Each end of a wooden door pull is held by one of these. They are the bright detail on a premium cabinet, seen and touched at close range.

- The pull is an 18 mm square bar, parallel to the door, with its rear face 16 mm off it.
- The bar ends in a round tenon, 9.9 mm across and 11 mm long, to be glued in.
- An M4 screw comes through the door from behind and stands 9.5 mm out of its front. Its axis meets the bar's centreline 9 mm beyond the tenon's shoulder.
- The door's face is soft and must not be cut.
- Worst load: the whole 50 N hand pull at one end of the bar.
- Frequent handling with damp hands.
- Four per cabinet, 600 a year.

The part is a cube on a post. The 18 mm cube carries on the bar's section, so the pull reads as one piece. The post is 14 mm square and 16 mm high, which sets the gap to the door; its flat foot spreads the clamping on the soft face.

I mill it from C360 brass bar, which cuts cleanly and takes a satin nickel plate that stands up to damp hands. Tumbling breaks the edges before plating.

The tenon's socket is 10 mm across and 12 mm deep, with 0.1 mm for glue and 4 mm walls. The M4 thread is 12 mm deep, so the 9.5 mm of screw clamps before it bottoms. Its drilling stops at 15 mm, 5 mm short of the socket. A straight pull of 50 N puts about 6 MPa on the screw. Both holes are countersunk, to lead in the screw and the tenon.

CAD program (FreeCAD, mm):

```python
"""Clasp. The post's foot lies on z = 0, and the socket opens toward +y."""

import FreeCAD as App
import Part
from FreeCAD import Vector

PULL = 18
PULL_R = 0.5
POST, POST_H = 14, 16
SOCKET_D = 10
SOCKET_DEPTH = 12
LEAD_IN = 0.5
PULL_M = 4
PULL_THREAD = 12
PULL_DRILL = 3.3
PULL_DRILL_DEPTH = 15


def rounded_block(side, height, top):
    block = Part.makeBox(side, side, height, Vector(-side / 2, -side / 2, top - height))
    upright = [e for e in block.Edges if abs(e.tangentAt(e.FirstParameter).z) > 0.99]
    return block.makeFillet(PULL_R, upright)


def lead_in_hole(diameter, depth, mouth, direction):
    r = diameter / 2
    bore = Part.makeCylinder(r, depth, mouth, direction)
    lead_in = Part.makeCone(r + LEAD_IN, r, LEAD_IN, mouth, direction)
    return bore.fuse(lead_in)


post = rounded_block(POST, POST_H, 0)
clasp = rounded_block(PULL, PULL, -POST_H).fuse(post)

down = Vector(0, 0, -1)
clasp = clasp.cut(lead_in_hole(PULL_M, PULL_THREAD, Vector(0, 0, 0), down))
clasp = clasp.cut(Part.makeCylinder(PULL_DRILL / 2, PULL_DRILL_DEPTH, Vector(0, 0, 0), down))

socket_mouth = Vector(0, PULL / 2, -POST_H - PULL / 2)
clasp = clasp.cut(lead_in_hole(SOCKET_D, SOCKET_DEPTH, socket_mouth, Vector(0, -1, 0)))

result = clasp.removeSplitter()
Part.show(result)
```
